Please design the work table of a six-legged positioning platform. It carries fixtures and workpieces of up to 300 kg, centred up to 200 mm off the middle.

The top is 800 x 800 mm. Customers' fixtures need seven DIN 650 size 8 T-slots along y, at 100 mm with one on the centre line, and M6 threads midway between slots, at 100 mm both ways.

Measured from the table's centre, three bearing blocks bolt on from below at radius 251 mm, at 60, 180 and 300° from x. Each has six M8 screws (±27 mm radially; 0 and ±107.5 mm across) and two 6 mm dowels (±107.5 mm across) that stand out 10 mm. The screws at 0 reach 18 mm into the table; the others reach 13 mm, or 8 mm where a shorter one is fitted. The dowels' spacing varies by 1 mm between blocks, which must interchange. Weight is welcome, since it keeps the joints loaded when the table is empty. Dry workshop, 40 a year.

Fixtures set the whole top face; the free choices are material, thickness and how the blocks' holes live with the slots. I use C45 steel, milled from a laser-cut blank and ground on top. It wears well at the slot lips, and its 108 kg or so gives the joints their load.

The slots are 15 mm deep. At 23 mm thickness, 8 mm of steel remains beneath them, one diameter of M8 thread. That matters because two of the 18 block holes, at (205, ±140), break into a slot. There the cut lip is bevelled at 30° so that a sliding T-nut doesn't catch. Both holes take the shorter screw, which ends at the slot's floor; the usual one would stand 5 mm into the slot and stop the nut.

Each block's first dowel has a round hole, 12 mm deep from below. The second has a slot 8 x 6.03 mm that points at the first, which takes up the varying spacing. A shallow 64 x 3 mm mark shows the centre. The upright corners are rounded by 0.5 mm for hands.

The part in build123d (millimetres):

```python
"""Table."""

import math
from build123d import *

LEAD_IN = 0.5  # chamfer at the mouths of the dowels' holes and slots
SLIP = 0.03  # clearance of a dowel across its slot
HEIGHT = 700
PAIRS = (0, 120, 240)  # angles of the leg pairs at the platform's foot; the table's blocks lie TABLE_TURN further round
TABLE_TURN = 60
UPPER_R = 346
TABLE, TABLE_T, TABLE_PITCH, SLOTS = 800, 23, 100, 7
TABLE_CORNER = 0.5  # radius that breaks its four upright edges
SLOT_NECK, SLOT_W, SLOT_H, SLOT_DEPTH = 8, 14.5, 7, 15  # T-slot DIN 650-8
GRID_THREAD = 6
RAMP_L, RAMP_ANGLE = 12, 30  # where a block's hole notches a slot, the notch's edges are bevelled so that a T-nut passes
MARK_L, MARK_W, MARK_DEPTH = 64, 3, 0.5  # centre mark
BOLT_X, BOLT_Y = 27, 107.5
FOOT_BOLTS = [(sx * BOLT_X, sy * BOLT_Y) for sx in (1, -1) for sy in (1, -1)]
MIDDLE_BOLTS = [(BOLT_X, 0), (-BOLT_X, 0)]
BLOCK_DOWELS = [(0, BOLT_Y), (0, -BOLT_Y)]
BLOCK_DOWEL = 6
DOWEL_SEAT = 10
DOWEL_SLOT_L, DOWEL_SLOT_W, DOWEL_DEPTH = 8, BLOCK_DOWEL + SLIP, DOWEL_SEAT + 2
BLOCK_OFFSET = 95  # from UPPER_R, the radius of the legs' upper joints, in to the block's middle
UPPER_BLOCKS = [Rot(0, 0, a + TABLE_TURN) * Pos(UPPER_R - BLOCK_OFFSET, 0, HEIGHT - TABLE_T) * Rot(0, 180, 0) for a in PAIRS]


def spots(blocks, points):
    """Where these points of each block lie in plan."""
    return [tuple((block * Pos(*p)).position)[:2] for block in blocks for p in points]


HIGH = (Align.CENTER, Align.CENTER, Align.MAX)


def corners(profile):
    """The (radius, z) corners of a lathe profile of (diameter, z) or (diameter, z, chamfer)."""
    points, out = [Vector(p[0] / 2, p[1]) for p in profile], []
    for k, (point, given) in enumerate(zip(points, profile)):
        near = (points[k - 1], points[(k + 1) % len(points)])
        out += [point + (n - point).normalized() * given[2] for n in near] if len(given) > 2 else [point]
    return [(p.X, p.Y) for p in out]


def section(profile):
    """Half section of a round piece, to be revolved about z."""
    with BuildSketch(Plane.XZ) as sketch:
        with BuildLine():
            Polyline(corners(profile), close=True)
        make_face()
    return sketch.sketch


def slope(angle):
    return math.tan(math.radians(angle))


def bore(plane, points, *steps, lead_in=0, angle=45):
    """Cuts stepped holes of (diameter, depth) down from a plane."""
    profile, top = [(0, 0)], 0
    for d, depth in steps:
        profile += [(d, -top), (d, -depth)]
        top = depth
    if lead_in:
        profile[1:2] = [(steps[0][0] + 2 * lead_in, 0), (steps[0][0], -lead_in / slope(angle))]
    tool = Solid.revolve(section(profile + [(0, -top)]).face(), 360, Axis.Z)
    add([tool.moved(Location(plane) * Pos(*p)) for p in points], mode=Mode.SUBTRACT)


def top(z):
    return Plane.XY.offset(z)


def under(z):
    """Looks down; y is reversed."""
    return Plane((0, 0, z), (1, 0, 0), (0, 0, -1))


TABLE_BOLTS, TABLE_DOWELS = spots(UPPER_BLOCKS, FOOT_BOLTS + MIDDLE_BOLTS), spots(UPPER_BLOCKS, BLOCK_DOWELS[:1])
TABLE_DOWEL_SLOTS = [Plane(Pos(0, 0, -HEIGHT) * block * Pos(*BLOCK_DOWELS[1])) for block in UPPER_BLOCKS]
SLOT_X = [(k - (SLOTS - 1) / 2) * TABLE_PITCH for k in range(SLOTS)]
GRID = [(k - SLOTS / 2) * TABLE_PITCH for k in range(SLOTS + 1)]
NOTCHES = [(slot, y) for slot in SLOT_X for x, y in TABLE_BOLTS if 0 < x - slot < SLOT_W / 2]
RAMP_SLOPE = slope(RAMP_ANGLE)
RAMP_TIP = SLOT_NECK / 2 + RAMP_L / 2 * RAMP_SLOPE  # from the slot's middle


def dowel_slot(grown=0):
    with BuildSketch() as slot:
        SlotOverall(DOWEL_SLOT_L + 2 * grown, DOWEL_SLOT_W + 2 * grown, rotation=90)
    return slot.sketch


def dowel_slots(planes):
    """Cuts a slot with its lead-in down from each plane."""
    for plane in planes:
        extrude(plane * dowel_slot(), amount=-DOWEL_DEPTH, mode=Mode.SUBTRACT)
        loft([plane * dowel_slot(LEAD_IN), plane.offset(-LEAD_IN) * dowel_slot()], ruled=True, mode=Mode.SUBTRACT)


with BuildPart() as table:
    Box(TABLE, TABLE, TABLE_T, align=HIGH)
    fillet(table.edges().filter_by(Axis.Z), TABLE_CORNER)
    with BuildSketch(Plane.XZ):
        with Locations(*[(x, -SLOT_DEPTH) for x in SLOT_X]):
            Rectangle(SLOT_NECK, SLOT_DEPTH, align=(Align.CENTER, Align.MIN))
            Rectangle(SLOT_W, SLOT_H, align=(Align.CENTER, Align.MIN))
    extrude(amount=TABLE / 2, both=True, mode=Mode.SUBTRACT)
    with BuildSketch():
        SlotOverall(MARK_L, MARK_W)
    extrude(amount=-MARK_DEPTH, mode=Mode.SUBTRACT)
    bore(top(0), [(x, y) for x in GRID for y in GRID], (GRID_THREAD, TABLE_T))
    bore(top(0), TABLE_BOLTS, (8, TABLE_T))
    with BuildSketch():
        with Locations(*NOTCHES):
            Polygon((0, -RAMP_TIP / RAMP_SLOPE), (RAMP_TIP, 0), (0, RAMP_TIP / RAMP_SLOPE), align=None)
    extrude(amount=SLOT_H - SLOT_DEPTH, mode=Mode.SUBTRACT)
    bore(under(-TABLE_T), [(x, -y) for x, y in TABLE_DOWELS], (BLOCK_DOWEL, DOWEL_DEPTH), lead_in=LEAD_IN)
    dowel_slots(TABLE_DOWEL_SLOTS)

result = table.part
```
